- Closes the outlet at the bottom of a 10 litre pesticide tank and carries the suction hose's fitting. It comes off to clean the strainer.
- Datum: the end face of the tank's outlet neck. The neck has a 36 x 2 mm outside thread and a 28 mm bore; a flange stands 15 mm behind the end face.
- The strainer's rubber flange, 33.6 mm across and 2 mm thick, lies on the end face and must be squeezed to 1.7 mm.
- The hose fitting has a G1/8 thread 6 mm long and a 13 mm hexagon that seats on a flat face, on the neck's axis.
- A plate round the neck leaves a 52 mm hole.
- Pressure: 20 mbar plus the liquid's own head.
- Opened by hand with wet gloves. 3,000 a year.

Pressure is negligible here; chemicals and wet gloves decide. Polypropylene resists the common pesticides and does not bind on the neck's thread.

The cap is a cup 15 mm deep with a flat ceiling that presses on the strainer's flange. With the rubber at 1.7 mm, the cap's rim still stands 1.7 mm off the neck's flange, so it always tightens on the seal. Twelve ribs give grip. Over them it is about 43 mm across, and passes the plate's 52 mm hole.

The ceiling is 3 mm thick, too little for the fitting's 6 mm thread. A 17 mm boss raises it to 7 mm and gives the hexagon a flat seat. The G1/8 thread goes right through.

The cup is injection moulded on a plain core. Cutting the large thread on a lathe and tapping the port costs less than an unscrewing mould at 3,000 a year.

The model, in CadQuery:

```python
"""Outlet cap. z points down, away from the tank; the neck's end face lies at z = -1.7 once the seal is squeezed."""

import math
import cadquery as cq

DRAFT = 1
CORE_DRAFT = 0.55
THREAD_MINOR = 1.08
THREAD_RELIEF = 1.5
RELIEF_PLAY = 0.4
RELIEF_LAND = 1.5
SUMP_D = 36
SUMP_PITCH = 2
OUTLET_CAP_DEPTH = 15
OUTLET_BOSS = 7
PORT_THREAD = (9.73, 0.907)  # G1/8
LID_WALL = 3
LID_GRIPS = 12


def tan(degrees):
    return math.tan(math.radians(degrees))


def thread_bore(d, pitch, mouth, floor):
    """The bore of a screw cap, with a plain skirt one pitch deep and a lead-in."""
    core = (d - THREAD_MINOR * pitch) / 2
    skirt = d / 2 + 0.6
    # The threads of caps and necks are cut after moulding
    thread = d / 2
    relief = (d + RELIEF_PLAY) / 2
    relief_end = floor - RELIEF_LAND
    relief_start = relief_end - THREAD_RELIEF * pitch
    return (
        cq.Workplane("XZ")
        .polyline([
            (0, mouth),
            (skirt + pitch * tan(DRAFT), mouth),
            (skirt, mouth + pitch),
            (thread, mouth + pitch + skirt - thread),
            (thread, relief_start),
            (relief, relief_start),
            (relief, relief_end),
            (core + RELIEF_LAND * tan(CORE_DRAFT), relief_end),
            (core, floor),
            (0, floor),
        ])
        .close()
        .revolve(360, (0, 0), (0, 1))
    )


def screw_lid(thread, pitch, depth, grip_width):
    """A cap with its ceiling on z = 0."""
    outside = thread + 2 * LID_WALL - 0.6
    lid = (
        cq.Workplane("XY", origin=(0, 0, -depth))
        .circle(outside / 2)
        .extrude(depth + LID_WALL, taper=DRAFT)
        .faces(">Z")
        .edges()
        .fillet(2)
    )
    grips = (
        cq.Workplane("XY", origin=(0, 0, -depth))
        .polarArray(outside / 2 - 0.5, 0, 360, LID_GRIPS)
        .rect(3, grip_width)
        .extrude(depth, taper=2)
    )
    return lid.union(grips).cut(thread_bore(thread, pitch, -depth, 0))


boss = cq.Workplane("XY", origin=(0, 0, 1)).circle(17 / 2).extrude(OUTLET_BOSS - 1, taper=DRAFT)
port = cq.Workplane("XY", origin=(0, 0, -1)).circle(PORT_THREAD[0] / 2).extrude(OUTLET_BOSS + 2)

cap = screw_lid(SUMP_D, SUMP_PITCH, OUTLET_CAP_DEPTH, 4).union(boss).cut(port)

result = cap
```
